We need the support for a rocking wheel arm in a hospital robot's base, 400 a year. The arm measures 60 mm over its bush flanges and turns on a 12 mm pin. The pin's clip grooves start 38.2 mm either side of the arm's middle. Datum is the top of the 4 mm steel floor plate: the pin's axis lies 51 mm above it. The plate has four 6.6 mm holes, 40 mm apart along the pin and 26 mm across it, centred under the arm. Two welded ribs stand 45 mm apart, fore and aft of the bracket. The arm's underside is 18 mm below the pin, and it swings 6 degrees one way and 4 the other. Count on 3 kN upward at the pin over a bump, since the base rests on the arms, and 600 N along the pin, which one side may have to take alone. The floor below gets wet.

The pin needs support on both sides of the arm, so this is a fork. I mill it from 6061 bar, 44 mm long, to sit between the ribs with 0.5 mm at each end. The gap is 60.2 mm, which leaves the arm 0.2 mm of end play. The ears are 8 mm thick, and their outer faces end 0.1 mm short of the clips.

The sideways load decides the ears. 600 N at the pin acts 30.5 mm above the top of the inner radius, on a section 44 × 8 mm: 18,300 / 469 = 39 MPa, which is low for 6061-T6. An 8.5 mm radius leads each ear into the sole.

The sole is 12 mm thick and tapped M6 in four places, so the screws come from below and nothing stands up under the swinging arm. It leaves 21 mm there with the arm level, and 18.6 mm over the sole's end at 6 degrees.

The 3 kN pulls the bracket off the floor, so the screws hold it: 750 N each, which is little for M6 in 12 mm of thread. Each ear pulls with 1,500 N, 14.1 mm outside the screws, on a section of 32 × 12 mm between the holes, less the chamfers at its two lower corners: 21,150 / 682 = 31 MPa in the sole. In the ears it adds only 4 MPa. Both ears are reamed in one pass, because the pin binds if the two holes are not in line.

The sole's lower edges have a 4 mm chamfer at the two ends that face the ribs. A 3 mm weld bead at a rib's foot reaches 2.5 mm under the sole, and would keep a sharp-edged one from sitting flat. The chamfer clears the bead by 0.7 mm even with the bracket hard against that rib.

The part in CadQuery (millimetres):

```python
"""Pivot bracket."""

import cadquery as cq

GROUND = 30
PLATE_T = 4
FLOOR = GROUND + PLATE_T
WHEEL_D = 170
AXLE_Z = WHEEL_D / 2
ARM_W = 58
PIN_D = 12
BRACKET_T = 8
BRACKET_SOLE = 12
BRACKET_L = 44
BRACKET_EAR = 14
BRACKET_R = 8.5
BRACKET_CHAMFER = 4  # over the 3 mm weld beads at the ribs' feet
BRACKET_SCREWS = (40, 26)
BRACKET_IN = ARM_W / 2 + 1.1

BRACKET_OUT = BRACKET_IN + BRACKET_T
BRACKET_TOP = AXLE_Z - FLOOR + BRACKET_EAR

part = (
    cq.Workplane("XZ")
    .polyline([
        (BRACKET_OUT, 0),
        (BRACKET_OUT, BRACKET_TOP),
        (BRACKET_IN, BRACKET_TOP),
        (BRACKET_IN, BRACKET_SOLE),
        (-BRACKET_IN, BRACKET_SOLE),
        (-BRACKET_IN, BRACKET_TOP),
        (-BRACKET_OUT, BRACKET_TOP),
        (-BRACKET_OUT, 0),
    ])
    .close()
    .extrude(BRACKET_L / 2, both=True)
)
part = part.edges("|Y").filter(lambda e: abs(e.Center().z - BRACKET_SOLE) < 0.01).fillet(BRACKET_R)
part = part.edges("|Y").edges(">Z").filter(lambda e: abs(e.Center().x) < BRACKET_IN + 1).fillet(2)
part = part.edges("|Y").edges("<X or >X").fillet(1)

pin = (
    cq.Workplane("YZ")
    .center(0, AXLE_Z - FLOOR)
    .circle(PIN_D / 2)
    .extrude(BRACKET_OUT + 1, both=True)
)
bolts = (
    cq.Workplane("XY", origin=(0, 0, -PLATE_T))
    .rarray(*BRACKET_SCREWS, 2, 2)
    .circle(6 / 2)
    .extrude(PLATE_T + BRACKET_SOLE + BRACKET_R)
)
part = part.cut(pin).cut(bolts)

# the sole's lower edges, fore and aft
wedge = (
    cq.Workplane("YZ")
    .polyline([
        (BRACKET_L / 2 - BRACKET_CHAMFER - 1, -1),
        (BRACKET_L / 2 + 1, -1),
        (BRACKET_L / 2 + 1, BRACKET_CHAMFER + 1),
    ])
    .close()
    .extrude(BRACKET_OUT + 1, both=True)
)
result = part.cut(wedge).cut(wedge.mirror("XZ"))
```
